A free-turning rotor on a model autogyro needs a journal at the top of its mast, a 2 mm carbon rod. Heights are from the shoulder on which the rotor rests; the rod ends 14 mm above it. The rotor's brass bearing, with a 3.1 mm bore, occupies 0 to 14 mm and may rise by 0.5 mm. A loose PTFE washer, 0.5 mm thick and 3.2 mm in bore, lies on top of it. A collar with the bearing's 3.1 mm bore sits from 15 to 19 mm and takes the rotor's lift of up to 2.5 N. It has one radial M2 set screw at 17 mm, and must slide off upwards when that screw is slackened by two turns. The rotor turns at up to about 1,000 rpm, outdoors and without lubrication. We need twenty a year.

Neither a bearing nor a screw point should touch bare carbon, so the mast gets a steel cap. Ground 3 mm stainless bar already has the journal's surface, so its outside isn't turned there. It runs in the 3.1 mm bearing with 0.1 mm of play.

The socket below is 2.1 mm in bore and 14 mm deep, for epoxy round the rod, with a 0.45 mm wall. Its drill point ends at 14.6 mm. The groove for the collar's screw starts at about 16 mm, so the screw bears on solid steel.

The groove is 2.1 mm wide and 2.2 mm in diameter. The screw then stands 0.4 mm deep in it and still holds the rotor if it works a little loose. Two turns of an M2 thread withdraw it by 0.8 mm, which frees the collar.

The axle is 21 mm long and ends 2 mm above the collar, with a 0.3 mm chamfer to lead the rotor on.

CAD program (build123d, mm):

```python
"""Rotor axle. Glued over the mast's end, so that neither the bearing nor the collar's screw touches the carbon."""

from math import radians, tan
from build123d import *

GLUE = 0.1  # play of a glued seat
MAST_D = 2
AXLE_D, AXLE_L, AXLE_SOCKET_L, AXLE_GROOVE_D, AXLE_GROOVE_W = 3, 21, 14, 2.2, 2.1  # steel cap on the mast
TUBE_L = 14
TUBE_CHAMFER = 0.2
BUSH_L = 4
COLLAR_D = 8
THRUST_T = 0.5
END_FLOAT = 0.5
COLLAR_Z = TUBE_L + THRUST_T + END_FLOAT
DRILL_POINT = 118
CHAMFER = 0.3
ON_BASE = (Align.CENTER, Align.CENTER, Align.MIN)


def sleeve(d, bore, length):
    with BuildPart() as part:
        with BuildSketch():
            Circle(d / 2)
            if bore:
                Circle(bore / 2, mode=Mode.SUBTRACT)
        extrude(amount=length)
    return part.part


def drilled(d, depth):
    """A blind hole with its drill's point, down from z = 0."""
    with BuildPart() as hole:
        with BuildSketch(Plane.XZ):
            Polygon((0, 0), (0, -depth - d / 2 / tan(radians(DRILL_POINT / 2))), (d / 2, -depth), (d / 2, 0), align=None)
        revolve(axis=Axis.Z)
    return hole.part


def mouths(part, d):
    """The edges at the ends of a bore, lowest first."""
    return part.edges().filter_by(GeomType.CIRCLE).filter_by(lambda edge: abs(edge.radius - d / 2) < 1e-6).sort_by(Axis.Z)


with BuildPart() as axle:
    Cylinder(AXLE_D / 2, AXLE_L, align=ON_BASE)
    chamfer(axle.edges().sort_by(Axis.Z)[-1], CHAMFER)
    add(Rot(180, 0, 0) * drilled(MAST_D + GLUE, AXLE_SOCKET_L), mode=Mode.SUBTRACT)
    chamfer(mouths(axle, MAST_D + GLUE)[0], TUBE_CHAMFER)
    add(Pos(0, 0, COLLAR_Z + (BUSH_L - AXLE_GROOVE_W) / 2) * sleeve(COLLAR_D, AXLE_GROOVE_D, AXLE_GROOVE_W), mode=Mode.SUBTRACT)

result = axle.part
```
